In a micro servo one compound gear passes the torque to the output wheel, and at a jam that wheel sees 59 mN m. The gear spins freely on a fixed 0.7 mm hardened pin, greased, resting at height 0 on another gear's end; a roof lies at 4.9 mm. It is driven by a 10-tooth nylon pinion, module 0.2, 25 degrees, shift +0.45, centres 4.2 mm, which reaches up to 2.0. The output wheel has 20 teeth, module 0.3, 29 degrees, shift -0.3, also at 4.2 mm, and spans 2.0 to 4.7. Above 2.4 mm the housing leaves a 3.3 mm bore round the pin, open toward the output. We make 500,000 servos a year, with one such gear in each.

The last mesh is the hardest worked, so the pinion gets all the height there is. Its 8 teeth run from 1.8 to 4.7 mm and cover the output wheel's full 2.7 mm face; 0.2 mm stays free under the roof. The tooth force is 59 / 3.0 = 20 N. With a form factor near 0.4, the root sees 20 / (2.7 x 0.3 x 0.4) = about 62 MPa. Acetal yields near 65, so it holds with little to spare.

At 29 degrees and a shift of +0.3, eight teeth are not undercut. The tips are shortened slightly, to 3.08 mm across, which clears the housing's bore by 0.1 mm.

The wheel below has 32 teeth, is 6.6 mm across and 1.8 mm thick. The bore is 0.72 mm, countersunk at its lower end. The gear is injection moulded; its three gates break off in dimples 0.3 mm deep, so their stubs cannot touch the gear beneath.

CAD program (build123d, mm):

```python
"""Third gear."""

import math
from build123d import *

DECK_SUNK = 11.15  # the housing's floor under the lowest gear; this and the heights ending in _Z are measured from the servo's underside
WHEEL_GAP = 0.15  # from that floor up to the lowest gear
LEAD_IN = 0.2
END_PLAY = 0.2  # of each stack of two gears; 0.1 to 0.3 at the limits
RUN_PLAY = 0.02
DIMPLE_D, DIMPLE_DEPTH, GATE_R, GATE_ANGLES = 0.7, 0.3, 2.1, (60, 180, 300)  # a gear's gates tear off in dimples, outside its thrust face; their stubs stay sunk, clear of the next wheel
STAGE_3 = (0.2, 10, 32, 25, 0.45)
STAGE_4 = (0.3, 8, 20, 29, 0.3)
BACKLASH, ROOT_GAP, TIP_CUT = 0.05, 0.2, 0.16  # in modules: each gear's backlash, room under the tips, and what the pinions' tips are shortened by
GEAR_1_FACE, GEAR_2_FACE, GEAR_3_FACE, OUTPUT_FACE = 0.8, 0.8, 1.8, 2.7
GEAR_1_Z = DECK_SUNK + WHEEL_GAP
GEAR_2_Z = GEAR_1_Z + GEAR_1_FACE + END_PLAY
GEAR_3_Z = GEAR_2_Z + GEAR_2_FACE + END_PLAY
OUTPUT_Z = GEAR_3_Z + GEAR_3_FACE + END_PLAY
TRAIN_TOP = OUTPUT_Z + OUTPUT_FACE
PIN_D = 0.7


def level(z):
    return Plane.XY.offset(z)


def polar(r, angle):
    return r * math.cos(math.radians(angle)), r * math.sin(math.radians(angle))


def dimples():
    with BuildSketch() as outline:
        with Locations([polar(GATE_R, angle) for angle in GATE_ANGLES]):
            Circle(DIMPLE_D / 2)
    return outline.sketch


def involute_teeth(module, teeth, pressure_angle, shift, tip_r, root_r, first):
    """A spur gear's outline with fully rounded roots, and a tooth at the angle `first`."""
    alpha = math.radians(pressure_angle)
    base_r = module * teeth / 2 * math.cos(alpha)
    foot_r = max(base_r, root_r + 0.3 * module)
    at_base = (math.pi / 2 + 2 * shift * math.tan(alpha) - BACKLASH) / teeth + math.tan(alpha) - alpha
    radii = [foot_r + (tip_r - foot_r) * part for part in (0, 0.4, 1)]
    flank = [(r, math.degrees(at_base - math.tan(math.acos(base_r / r)) + math.acos(base_r / r))) for r in radii]
    foot, crest, step = flank[0][1], flank[-1][1], 360 / teeth
    with BuildSketch() as outline:
        with BuildLine():
            for at in (first + k * step for k in range(teeth)):
                ThreePointArc([polar(r, at - half) for r, half in flank])
                ThreePointArc([polar(tip_r, at + half) for half in (-crest, 0, crest)])
                ThreePointArc([polar(r, at + half) for r, half in flank])
                ThreePointArc(polar(foot_r, at + foot), polar(root_r, at + step / 2), polar(foot_r, at + step - foot))
        make_face()
    return outline.sketch


def pinion_tip(stage):
    module, teeth, _, _, shift = stage
    return module * (teeth / 2 + 1 + shift - TIP_CUT)


def wheel_tip(stage):
    module, _, teeth, _, shift = stage
    return module * (teeth / 2 + 1 - shift)


def root_under(stage, mating_tip):
    module, pinion, wheel, _, _ = stage
    return module * ((pinion + wheel) / 2 - ROOT_GAP) - mating_tip


def pinion_teeth(stage, toward):
    module, teeth, _, pressure_angle, shift = stage
    return involute_teeth(module, teeth, pressure_angle, shift, pinion_tip(stage), root_under(stage, wheel_tip(stage)), toward)


def wheel_teeth(stage, toward):
    module, _, teeth, pressure_angle, shift = stage
    return involute_teeth(module, teeth, pressure_angle, -shift, wheel_tip(stage), root_under(stage, pinion_tip(stage)), toward + 180 / teeth)


wheel = wheel_teeth(STAGE_3, 0)
face = GEAR_3_FACE
pinion = pinion_teeth(STAGE_4, 0)
height = TRAIN_TOP - GEAR_3_Z
shaft_d = PIN_D

with BuildPart() as gear:
    extrude(wheel, face)
    extrude(level(face) * pinion, height - face)
    with Locations(Plane.YX):
        CounterSinkHole((shaft_d + RUN_PLAY) / 2, shaft_d / 2 + LEAD_IN, height, 90)
    extrude(dimples(), DIMPLE_DEPTH, mode=Mode.SUBTRACT)

result = gear.part
```
